Four 9.5 kg packs, each 118 × 140 × 280 mm, hang under a multicopter's hub and are pushed in by hand from front and rear. From the middle of the hub's underside, they lie at x ±68.5 and start at y ±20, beside a 16 mm rail screwed down at x 0, y ±110 and ±270. The hub has M5 threads at (±145, ±90 and ±165), and screw tips at (145, 58), (145, −26) and diagonally opposite. Screw heads at (±66, ±301) stand 2.75 mm below it. Cross bars at y ±232 have their tops 148.5 mm down. Pack latches fix at y ±252 (M4) and ±271 (M16).

Beams below, bolted at x ±119, y −57.5, 57.5 and 166, bring 1,000 N of hose pull, and 2,900 N once if it snags. Cables pass at (20, 0). It must let heat out; forty a year.

A channel open at both ends suits packs that enter from front and rear. It is 2 mm 5052 sheet, cut and bent, which needs no tooling for forty a year.

Inside it is 258 mm wide: two packs, the rail and four gaps of 1.5 mm. It is 146.5 mm high, so packs clear the hub by 4.5 mm and its screw heads by 1.75 mm, and 2 mm is left over the cross bars for a soft pad.

The walls carry the load up to outward flanges with eight screws. The beam bolts stand only 10 mm from the walls, so the hose pull hardly has to cross the thin floor. A snag may still mark it there, and may bend the flanges, whose screws stand 14 mm outside the walls; I would inspect both afterwards.

The walls' ends flare out by 20° to guide a pack in. The floor runs on to 600 mm under the packs' full length, with 26 mm lips turned down to stiffen its ends. Three 85 × 80 mm windows in each wall let heat out.

The model, in build123d:

```python
"""Battery rack. A channel that hangs under the hub with its ends on the top cross bars; the origin is under its floor."""

import math
from typing import NamedTuple
from build123d import *

ARM_Z = 900
LEAD_IN = 0.5
ARM_SIDE = 55
PLATE_T = 4
FLOOR_Z = ARM_Z - ARM_SIDE / 2
BELLY_Z = FLOOR_Z - PLATE_T
BAR_D = 20
TOP_BAR_Z = 710
PAD_GAP = 2
RACK_Z = TOP_BAR_Z + BAR_D / 2 + PAD_GAP
RACK_T, RACK_R, RACK_X, RACK_Y = 2, 2, 131, 300
RACK_WALL_Y, RACK_FLANGE, RACK_LIP, RACK_LIP_W = 176, 24, 26, 246
FLARE_Y, FLARE_L, FLARE, FLARE_Z = 180, 21, 20, (14, 120)  # the walls' ends turn out and lead a pack in
RACK_SCREWS = [(s * 145, y) for s in (1, -1) for y in (-165, -90, 90, 165)]
RACK_VENTS, RACK_VENT = (-115, 0, 115), (85, 80)
RAIL_SCREWS = (-270, -110, 110, 270)
BATTERY_X = 68.5
LATCH_Y, KEY_SCREW_Y = 271, 252
LATCH_M = 16
LOOM_HOLE = (20, 19)
BEAM_Y = (-57.5, 57.5, 166)
BEAM_BOLT = 119
HANGER_BOLT = 76
HANGER_BOLTS, BEAM_BOLTS = ([(s * x, y) for s in (1, -1) for y in BEAM_Y] for x in (HANGER_BOLT, BEAM_BOLT))
PORT = 27
PORT_PITCH = 2
CONTACTOR_X = 145
CONTACTOR_PITCH = 32
CONTACTOR_FOOT = 42
PITCH = {3: 0.5, 4: 0.7, 5: 0.8, 6: 1, 8: 1.25, 10: 1.5, 12: 1.75, LATCH_M: 1.5, PORT: PORT_PITCH}
CLEAR = {3: 3.4, 4: 4.5, 5: 5.5, 6: 6.6}
BOTH = (1, -1)
QUARTERS = [(1, 1), (-1, 1), (-1, -1), (1, -1)]
Z = Vector(0, 0, 1)


def sin(degrees):
    return math.sin(math.radians(degrees))


def cos(degrees):
    return math.cos(math.radians(degrees))


def tan(degrees):
    return math.tan(math.radians(degrees))


def facing(at, way):
    """A place whose z points along way: a screw's head, a nut's top."""
    return Plane(origin=at, z_dir=way).location


class Bored(NamedTuple):
    kind: str  # drill, ream or tap
    at: Vector
    along: Vector
    d: float
    depth: float
    blind: bool = False
    lead_ins: int = 0  # at the mouth, or at both ends

    @property
    def drill_d(self):
        return {"drill": self.d, "ream": round(self.d - 0.2, 1)}.get(self.kind) or round(self.d - PITCH[self.d], 1)

    @property
    def drill_depth(self):
        return self.depth + (2.5 * PITCH[self.d] if self.blind and self.kind == "tap" else 0)


def drilled(at, along, d, depth):
    return Bored("drill", Vector(at), along, d, depth)


def bore(holes):
    """Cuts the holes into the part being built; a blind one ends in the drill's point."""
    cutters = []
    for h in holes:
        r, pilot = h.d / 2, h.drill_d / 2
        floor = [(pilot, h.depth), (pilot, h.drill_depth), (0, h.drill_depth + pilot / tan(59))] if h.blind else [(0, h.depth)]
        mouth = [(r + LEAD_IN, 0), (r, LEAD_IN)] if h.lead_ins else [(r, 0)]
        end = [(r, h.depth - LEAD_IN), (r + LEAD_IN, h.depth)] if h.lead_ins == 2 else [(r, h.depth)]
        face = Face(Wire.make_polygon([(x, 0, z) for x, z in [(0, 0), *mouth, *end, *floor]]))
        cutters.append(facing(h.at, h.along) * Solid.revolve(face, 360, Axis.Z))
    add(cutters, mode=Mode.SUBTRACT)


def turned_round(points):
    return [(s * x, s * y) for s in BOTH for x, y in points]


CONTACTOR_SCREWS = turned_round([(CONTACTOR_X, CONTACTOR_PITCH / 2 + s * CONTACTOR_FOOT) for s in BOTH])
BAYS = turned_round([(s * BATTERY_X, 1) for s in BOTH])  # x of each pack, and the end that it goes in at


def folded(points, t, radius, plane):
    """The section of a bent sheet, from the corners of its middle line."""
    with BuildSketch(plane) as sketch:
        with BuildLine():
            FilletPolyline(*points, radius=radius + t / 2)
            offset(amount=t / 2, side=Side.BOTH, kind=Kind.INTERSECTION)
        make_face()
        for end, before in ((points[0], points[1]), (points[-1], points[-2])):
            way = Vector(end) - Vector(before)
            with Locations(Pos(end) * Rot(0, 0, math.degrees(math.atan2(way.Y, way.X)))):
                Rectangle(t, 1.5 * t, align=(Align.MIN, Align.CENTER), mode=Mode.SUBTRACT)
    return sketch.sketch


RACK_H = BELLY_Z - RACK_Z
RACK_FLOOR_HOLES = [*[(x, y, CLEAR[6]) for x, y in BEAM_BOLTS], *[(0, y, CLEAR[5]) for y in RAIL_SCREWS], (LOOM_HOLE[0], 0, LOOM_HOLE[1]),
                    *[(x, s * y, d) for x, s in BAYS for y, d in ((LATCH_Y, LATCH_M + 0.5), (KEY_SCREW_Y, CLEAR[4]))]]
RACK_FLANGE_HOLES = RACK_SCREWS + CONTACTOR_SCREWS  # the contactors' screws need room for their tips

x, y, mid = RACK_X - RACK_T / 2, RACK_Y - RACK_T / 2, RACK_T / 2
wall = [(x + RACK_FLANGE + mid, RACK_H - mid), (x, RACK_H - mid), (x, mid)]
with BuildPart() as rack:
    extrude(folded(wall + [(-u, v) for u, v in wall[::-1]], RACK_T, RACK_R, Plane.XZ), RACK_WALL_Y, both=True)
    extrude(folded([(-y, -RACK_LIP), (-y, mid), (y, mid), (y, -RACK_LIP)], RACK_T, RACK_R, Plane.YZ), RACK_LIP_W / 2, both=True)
    flare = [(x, RACK_WALL_Y - 5), (x, FLARE_Y), (x + FLARE_L * sin(FLARE), FLARE_Y + FLARE_L * cos(FLARE))]
    for sx, sy in QUARTERS:
        extrude(folded([(sx * u, sy * v) for u, v in flare], RACK_T, RACK_R, Plane.XY.offset(FLARE_Z[0])), FLARE_Z[1] - FLARE_Z[0], dir=Z)
    with BuildSketch(Plane.YZ):
        with Locations(*[(at, RACK_H / 2) for at in RACK_VENTS]):
            RectangleRounded(*RACK_VENT, 10)
    extrude(amount=RACK_X, both=True, mode=Mode.SUBTRACT)
    bore([drilled((u, v, RACK_T), -Z, d, RACK_T) for u, v, d in RACK_FLOOR_HOLES])
    bore([drilled((u, v, RACK_H), -Z, CLEAR[5], RACK_T) for u, v in RACK_FLANGE_HOLES])

result = rack.part
```
